A rotor that turns clockwise, seen from above, has two of these folding blades. Datum: the blade's pivot axis, with the underside of its root as z = 0.

The pivot is a 2.6 mm post, 5.6 mm from the rotor axis. It stands between two hub plates 2.2 mm apart, which reach 3.4 mm beyond the pivot. A flat-sided pillar 3.23 mm inward of the pivot stops the root. The blade must swing freely by 90 degrees each way. Below it the motor pod's dome is at z −4.2, and the arm, over which the blade is folded, at z −6.7. The next rotor's axis is 128 mm away, and its blades are as long. The side of the aircraft's body comes to 58 mm from the rotor axis.

In hover each blade lifts 0.16 N at 7,100 rpm, at full throttle 0.26 N at 8,900 rpm. It will hit walls and furniture. Two rotors of each aircraft use it: 800,000 a year.

Crashes choose the material: PP bends and springs back where a stiffer plastic would crack. The twisted shape comes straight from the mould.

The tip lies 49 mm from the pivot, so the rotor measures 109 mm and the next one stays 19 mm away. The body is nearer, just over 3 mm from the tip's circle, and so limits the length. The chord is widest, about 15 mm, near the root and narrows to about 7 mm near the tip. The pitch falls from 18 to about 12 degrees, because the outer part moves faster. The edges are 0.7 mm thick, which PP still fills, and the middle 0.8 to 1.4 mm.

The root is 2 mm thick in the 2.2 mm gap, with a 2.8 mm hole on the 2.6 mm post, so it swings freely. Its round end of 3.2 mm radius passes the pillar.

The blade weighs about 0.5 g, centred 25 mm from the rotor axis, and pulls with 11 N at 8,900 rpm. Beside the hole 3.6 × 2 mm of PP carries that at 1.5 MPa.

The model, in CadQuery:

```python
"""Clockwise blade."""

import cadquery as cq

HUB_W = 6.8
PIVOT_D = 2.6
ROOT_R, ROOT_T, ROOT_LONG = 3.2, 2, 5.4
BLADE_ROWS = [  # x from the pivot, leading edge y and z, trailing edge y and z, thickness
    (3.7, 3.7, 1.1, -3.7, 0.1, 1.4), (5.2, 5.5, 1.15, -5, -1.3, 1.3), (7.5, 6.6, 1.15, -6.3, -2.7, 1.2), (11, 6.8, 1, -7.2, -3.6, 1.15),
    (15, 6.5, 0.7, -7.2, -3.75, 1.1), (21, 5.9, 0.2, -6.6, -3.7, 1.05), (28, 5.3, -0.35, -5.8, -3.6, 1), (35, 4.7, -0.9, -5, -3.5, 0.95),
    (42, 4, -1.45, -4.1, -3.4, 0.9), (46, 3.7, -1.75, -3.6, -3.35, 0.85), (48, 3.4, -1.95, -3.3, -3.3, 0.8), (49, 2.4, -2.2, -2.4, -3.15, 0.8)]
BLADE_LAND, CAMBER = 0.7, 0.045  # edges as thick as PP fills


def camber_line(row, up=0.0, swell=0.0):
    """Leading edge, middle and trailing edge of a blade section, as (y, z)."""
    _, y0, z0, y1, z1, _ = row
    return (y0, z0 + up), ((y0 + y1) / 2, (z0 + z1) / 2 + CAMBER * (y0 - y1) + up + swell), (y1, z1 + up)


def tongue(x0, x1, r, z):
    """A strip from x0, rounded about x1, drawn at height z."""
    return (
        cq.Workplane("XY", origin=(0, 0, z))
        .moveTo(x0, -r)
        .lineTo(x1, -r)
        .threePointArc((x1 + r, 0), (x1, r))
        .lineTo(x0, r)
        .close()
    )


def blade():
    """The anticlockwise blade; its origin is its pivot, under the root."""
    sections, middles = [], []
    for row in BLADE_ROWS:
        plane = cq.Workplane("YZ", origin=(row[0], 0, 0))
        upper, lower = (camber_line(row, way * BLADE_LAND / 2, way * (row[5] - BLADE_LAND) / 2) for way in (1, -1))
        sections.append(
            plane.moveTo(*upper[0])
            .threePointArc(upper[1], upper[2])
            .lineTo(*lower[2])
            .threePointArc(lower[1], lower[0])
            .close()
            .val()
        )
        a, b, c = camber_line(row)
        plane = cq.Workplane("YZ", origin=(row[0], 0, 0))
        middles.append(
            plane.moveTo(*a)
            .threePointArc(b, c)
            .lineTo(c[0], -8)
            .lineTo(a[0], -8)
            .close()
            .val()
        )

    root = (
        cq.Workplane("XY")
        .center(ROOT_LONG / 2, 0)
        .slot2D(ROOT_LONG + 2 * ROOT_R, 2 * ROOT_R)
        .extrude(ROOT_T)
    )
    under = tongue(BLADE_ROWS[0][0], ROOT_LONG, ROOT_R, 0).extrude(-2.5)
    pocket = tongue(HUB_W / 2 + 0.3, ROOT_LONG - 0.6, ROOT_R - 0.8, ROOT_T).extrude(-0.5)
    pivot = cq.Workplane("XY", origin=(0, 0, -1)).circle((PIVOT_D + 0.2) / 2).extrude(4)

    return (
        root.union(under)
        .cut(cq.Workplane(obj=cq.Solid.makeLoft(middles)))
        .union(cq.Workplane(obj=cq.Solid.makeLoft(sections)))
        .cut(pocket)
        .cut(pivot)
    )


result = blade().mirror("XZ")
```
